Hot oil that leaks inside a pump's case has to reach a port block beside the pump, on its way to a cooler. Design the line between them, 400 a year.

The datum is the tube stop in the port block's fitting. Directions are as seen from the front.

- Both fittings point straight up and are ISO 8434-1, size 10L, for 10 mm tube. Their nuts cover the last 15 mm of the line.
- The pump fitting's tube stop is 212 mm left, 13 mm back and 61 mm up.
- A valve coil, 45 mm in diameter, stands upright with its axis 43 mm left and 32 mm back. It must lift off upward with the line in place.
- A round pressure gauge, 62 mm in diameter, has its centre 71 mm left and 99.5 mm up. Its back is 5 mm in front of the datum.
- Flow is about 1.8 L/min of mineral oil, below 1 bar.
- A fitter with hand tools must be able to remove the line without moving pump or block.

Two fittings that both point up suggest an upturned U: with its nuts undone, it lifts straight off. I bend it from 10 × 1 mm mild steel precision tube, which the cutting rings can bite, and paint it red. The 8 mm bore has 50 mm², so 1.8 L/min moves at only 0.6 m/s.

Both bends are 90° in one plane, at 35 mm radius, 3.5 times the diameter.

The pump end sets the height. Above its tube stop come 34.5 mm of straight and 35 mm of bend, which puts the top run 130.5 mm above the datum. Nut and fitting take 15 mm of that straight, so the bend starts 19.5 mm beyond the nut. The block end has 95.5 mm of straight.

Cutting-ring fittings want a straight end of about two nut lengths, so that the nut can be drawn back from its ring; with these 17 mm nuts that is 34 mm. A top run 12 mm lower would still clear gauge and coil, but it would leave only 22.5 mm of straight at the pump, 11.5 mm too little.

The top run goes directly from one fitting to the other, between gauge and coil. It passes about 4 mm behind the gauge and 1.8 mm in front of the space above the coil, which can therefore be drawn off upward.

The part in FreeCAD (millimetres):

```python
"""Drain tube."""

import FreeCAD as App
import Part
from FreeCAD import Vector

TANK_H = 245
GASKET_GAP = 2
LID_T = 5
LID_Z = TANK_H + GASKET_GAP
DECK = LID_Z + LID_T
AXIS_X, FACE_Y, SHAFT_H = -36, -77, 90
AXIS_Z = DECK + SHAFT_H
CHAMBER_Z = 62
PLATE_T = 10
GAP = 15.5
RING_Z = CHAMBER_Z + PLATE_T + GAP / 2
LEAK_X = -68
LEAK_Y = 28
TUBE_D = 10
TUBE_WALL = 1
TUBE_R = 35
TUBE_IN = 15
UNION_L = 35
LEAK_Z = 459.5  # leaves two nut lengths of straight tube at the pump
BLOCK_X = 124
BLOCK_H = 57
COLUMN = 16
LEAK_IN_Y = -170
LEAK_ROW = FACE_Y - RING_Z


def tube_corners(*runs):
    """The corners of a tube that starts at its own origin."""
    return [Vector(*(sum(run[k] for run in runs[:n]) for k in range(3))) for n in range(len(runs) + 1)]


TUBE_SEAT = UNION_L - TUBE_IN
BLOCK_TUBE_Z = DECK + BLOCK_H + TUBE_SEAT
DRAIN_RUN = Vector(AXIS_X + LEAK_X - BLOCK_X + COLUMN, LEAK_ROW - LEAK_IN_Y, 0)  # passes in front of the valve's coil, so that it can be drawn off
DRAIN_TUBE = tube_corners((0, 0, LEAK_Z - BLOCK_TUBE_Z), (DRAIN_RUN.Length, 0, 0), (0, 0, AXIS_Z + LEAK_Y + TUBE_SEAT - LEAK_Z))
corners = DRAIN_TUBE
radii = TUBE_R
d = TUBE_D
wall = TUBE_WALL

# straight runs joined by quarter bends
edges = []
start = corners[0]
for before, corner, after in zip(corners, corners[1:], corners[2:]):
    back = (before - corner).normalize()
    ahead = (after - corner).normalize()
    bend_start = corner + back * radii
    bend_end = corner + ahead * radii
    centre = corner + (back + ahead) * radii
    bend_mid = centre - (back + ahead).normalize() * radii
    edges.append(Part.LineSegment(start, bend_start).toShape())
    edges.append(Part.Arc(bend_start, bend_mid, bend_end).toShape())
    start = bend_end
edges.append(Part.LineSegment(start, corners[-1]).toShape())
path = Part.Wire(edges)


def rod(radius):
    """A solid round rod along the path."""
    profile = Part.Wire([Part.makeCircle(radius, corners[0], corners[1] - corners[0])])
    return path.makePipeShell([profile], True, False)


result = rod(d / 2).cut(rod(d / 2 - wall))
Part.show(result)
```
